While an armature is wound, a sliding sleeve must keep wire under up to 60 N of pull off the commutator's hooks, and then draw back 20 mm to bare them. All lengths count backward from the commutator's front face: the sleeve slides on a fixed tube 36 mm outside, which starts at −0.5, has flats at its sides that run out at 15, and ends at a flange at 182; the core's end lies at −20, and a wire guide stands at each side, 22 mm from the axis, with its rear edge near 31. A yoke with a 42 mm bore, 10 wide, lies from 146 to 156 when the sleeve is forward, and a cylinder 68 mm off the axis moves it with up to 98 N; 60 sleeves are needed a year, for dusty air and without grease on the wire.

Forward, the mouth stands at −3, ahead of the hooks and the fixed tube. Drawn back it stands at 17, clear of the flats, and the rear end stops 6 mm short of the flange.

The guides set the front diameter. A nose of 40 mm passes them with 2 mm to spare, and I keep that size for 45 mm before it grows to 44 for stiffness. The bore is 36.08, so the nose wall is 1.96 mm. Its lip is rounded 1.2 outside and 0.6 inside, since wire slides over it.

The off-centre push gives 98 × 68 / 140 = 48 N at each end of the guided length. The sleeve runs dry, to keep grease off the wire, so I reckon with a friction of 0.5. That costs 48 N, about half of the push, and the sleeve does not jam.

At the rear a 42.06 seat takes the yoke as a press fit, and the shoulder in front of it carries the forward push. I turn the sleeve from 420 stainless tube, which hardens at the nose and needs no plating that wire could wear off. The bore is honed and the outside polished.

The model, in build123d:

```python
"""Outer shield. y runs backward, and the commutator's front face lies at y = 45."""

import math
from build123d import *

X, Y, Z = Vector(1, 0, 0), Vector(0, 1, 0), Vector(0, 0, 1)
ADD = Mode.ADD
PRESS = 0.06
COMMUTATOR_Y = (45, 65)
INNER_SHIELD = (32, 36)
OUTER_SHIELD = 44
YOKE_Y = (191, 201)
YOKE_SEAT = 42
OUTER_MOUTH = COMMUTATOR_Y[0] - 3
OUTER_NOSE = (40, 45)
WAYS = {"x": X, "y": Y, "z": Z}


def outline(plane, corners):
    """A sketch of corners (u, v), or (u, v, radius) where they are rounded."""
    points = [c[:2] for c in corners]
    clockwise = sum(a[0] * b[1] - a[1] * b[0] for a, b in zip(points, points[1:] + points[:1])) < 0
    with BuildSketch(plane, mode=Mode.PRIVATE) as sketch:
        Polygon(*(points[::-1] if clockwise else points), align=None)
        for u, v, radius in (c for c in corners if len(c) == 3 and c[2]):
            fillet(sketch.vertices().sort_by_distance((u, v, 0))[0], radius)
    return sketch.sketch


def turned(axis, profile, edge=0.0, mode=ADD):
    """Revolves corners (diameter, place along the axis, and a radius if rounded); edge breaks the square outside corners."""
    points = [Vector(c[1], c[0] / 2) for c in profile]
    hand = math.copysign(1, sum(a.cross(b).Z for a, b in zip(points, points[1:] + points[:1])))
    corners = []
    for c, before, p, after in zip(profile, points[-1:] + points, points, points[1:] + points[:1]):
        a, b = p - before, after - p
        if edge and len(c) == 2 and p.Y and hand * a.normalized().cross(b.normalized()).Z > 0.99 and min(a.length, b.length) > 2.4 * edge:
            corners += [tuple(q)[:2] for q in (p - a.normalized() * edge, p + b.normalized() * edge)]
        else:
            corners.append((p.X, p.Y, *c[2:]))
    plane = {"x": Plane.XY, "y": Plane.YZ, "z": Plane.ZX}[axis]
    revolve(outline(plane, corners), Axis((0, 0, 0), WAYS[axis]), mode=mode)


mouth, inside, (nose, length) = OUTER_MOUTH, INNER_SHIELD[1] + 0.08, OUTER_NOSE
with BuildPart() as part:
    turned("y", [(inside, mouth, 0.6), (nose, mouth, 1.2), (nose, mouth + length, 10), (OUTER_SHIELD, mouth + length + 10, 10), (OUTER_SHIELD, YOKE_Y[0]),
                 *[(YOKE_SEAT + PRESS, y) for y in YOKE_Y], (inside, YOKE_Y[1])], 0.4)

result = part.part
```
